The balance cylinder of a robot arm hangs on a pin at each end. I want one pin for both places, so 3,000 a year for 1,500 arms.

Each cylinder eye is 48 mm wide and has a needle bearing without an inner ring, 40 wide, for a 48 mm shaft. The pin is held on one side of the eye only. At the rear that is a column ear 53 thick, where it is fixed tight; at the front, an arm lug 51.5 thick, where it must slide in by hand. Leave about half a millimetre on each side of the eye; only between the front eye and the lug is the gap 2 mm.

Retaining plates with two 11 mm holes, 26 apart, go on the ends; the front pin has one at each end. The pull is 35 kN in work and 71 kN at worst, while the rear eye rocks through about 26 degrees and the front one turns through about 160 on its pin, both in grease.

Needles run straight on this pin, so the surface has to be as hard as a bearing ring while the core stays tough. That points to 16MnCr5, case-hardened and ground to 48.

It is a plain cylinder 102 mm long: 53 in the ear, 48 for the eye and 1 of play. With no steps it fits both places. The difference between tight and sliding lies in the bores of ear and lug.

The pin works as a cantilever. At the front the pull acts 26 mm from the lug: 35,000 × 26 / 10,860 mm³ = 84 MPa in work, and 170 at worst.

Both ends have two M10 threads, 18 deep, for the plates. They end well short of the highly bent middle. A 1 mm chamfer at each end helps the pin into the bore and past the needles.

CAD program (FreeCAD, mm):

```python
"""Pivot pin."""

import FreeCAD as App
import Part
from FreeCAD import Vector

PITCH = {2.5: 0.45, 3: 0.5, 4: 0.7, 5: 0.8, 6: 1, 8: 1.25, 10: 1.5, 12: 1.75, 16: 2, 20: 2.5, 24: 3}


def tapped(at, spots, size, depth):
    """Drilled holes; they are tapped to depth and drilled three pitches further."""
    pitch = PITCH[size]
    thread = Part.makeCylinder(size / 2, depth + 0.01, Vector(0, 0, -depth))
    core = Part.makeCylinder((size - pitch) / 2, 3 * pitch, Vector(0, 0, -depth - 3 * pitch))
    hole = thread.fuse(core)
    return [hole.transformed((at * App.Placement(Vector(x, y, 0), App.Rotation())).toMatrix()) for x, y in spots]


PIVOT_PIN_D = 48
PIVOT_PIN_LENGTH = 102
PIN_SCREWS = [(-13, 0), (13, 0)]

TOP = App.Placement()
BOTTOM = App.Placement(
    Vector(0, 0, -PIVOT_PIN_LENGTH),
    App.Rotation(Vector(1, 0, 0), 180) * App.Rotation(Vector(0, 0, 1), 123),
)
PIVOT_PIN_HOLES = {"screws": tapped(TOP, PIN_SCREWS, 10, 18), "screws of the eye plate": tapped(BOTTOM, PIN_SCREWS, 10, 18)}

pin = Part.makeCylinder(PIVOT_PIN_D / 2, PIVOT_PIN_LENGTH, Vector(0, 0, -PIVOT_PIN_LENGTH))
pin = pin.makeChamfer(1, [e for e in pin.Edges if isinstance(e.Curve, Part.Circle)])
for holes in PIVOT_PIN_HOLES.values():
    pin = pin.cut(holes)

result = pin
Part.show(result)
```
